A button cell in a shaking toy must never lose its connection at the upper pole. The contact sits on a flat seat with a 1.6 mm plastic stud, which is the datum and is heat-staked over the strip to a 3 mm head; the cell's centre is 10 mm away horizontally, and its pole lies 2.9 mm below the seat for the largest cell and 3.3 mm for the smallest. The way down is a window 3.5 mm wide, from 3.7 to 11.4 mm from the stud, and on the far side of the stud a 0.6 mm wire is soldered on. It carries 80 mA, 0.2 A at the start, and is laid on from above; a million a year.

The spring must press on every cell within the 0.4 mm height range and still be soft enough to let the cell in. A strip of nickel-plated spring steel, 0.15 × 3 mm, comes ready bent from a progressive die.

From the seat the leaf bends down by 21 degrees and touches the pole about 9.6 mm from the stud. Its end turns up again, so the cell, pushed up from below, meets a smooth curve and not an edge.

The root bend is made 8 degrees steeper than it sits, at 29 degrees, which gives about 1.1 mm of preload on the largest cell. The program draws the strip as it sits: one bent to that shape would only just touch the largest cell and miss the smallest by 0.4 mm. The free leaf is about 8.2 mm long: 3 × 200,000 × 0.00084 / 8.2³ = 0.9 N per mm. That leaves about 0.6 N on the smallest cell. The bend sees over 700 MPa, so the strip must be hard.

A 1.7 mm hole takes the stud, and a 1.5 mm hole in the tab takes the wire and its solder.

The part in CadQuery (millimetres):

```python
"""Minus contact, drawn as it sits on the largest cell. The die must bend its root by 29 degrees, not 21."""

import math

import cadquery as cq

PLAY = 0.1
PEG = 1.6
STRIP = 0.15
STRIP_BEND = 1
LEAF_WIDE = 3
TAB_LONG, TAB_HOLE, TAB_HOLE_AT = 4.8, 1.5, 1.4  # from the tab's end to the stud, and to the solder hole
MINUS_LEAF = [(6.4, -21), (7.7, 50), (0.8, 0)]
leaf = MINUS_LEAF


def follow(outline, runs, way):
    """Draw one side of the strip, with the metal on the right hand."""
    for run, bend in runs:
        outline = outline.polarLine(run, way)
        if bend:
            radius = STRIP_BEND if bend > 0 else STRIP_BEND + STRIP
            chord = 2 * radius * math.sin(math.radians(abs(bend) / 2))
            toward = math.radians(way + bend / 2)
            outline = outline.tangentArcPoint((chord * math.cos(toward), chord * math.sin(toward)))
            way += bend
    return outline, way


# out along the top, across the tip, and back along the underside
runs = [run for run, bend in leaf]
bends = [bend for run, bend in leaf[:-1]]
back = list(zip(reversed(runs), [-bend for bend in reversed(bends)] + [0]))

outline, way = follow(cq.Workplane("XZ").moveTo(-TAB_LONG, STRIP), leaf, 0)
outline, way = follow(outline.polarLine(STRIP, way - 90), back, way - 180)
strip = outline.close().extrude(LEAF_WIDE / 2, both=True)

holes = (
    cq.Workplane("XY")
    .circle((PEG + PLAY) / 2)
    .moveTo(TAB_HOLE_AT - TAB_LONG, 0)
    .circle(TAB_HOLE / 2)
    .extrude(STRIP)
)

result = strip.cut(holes)
```
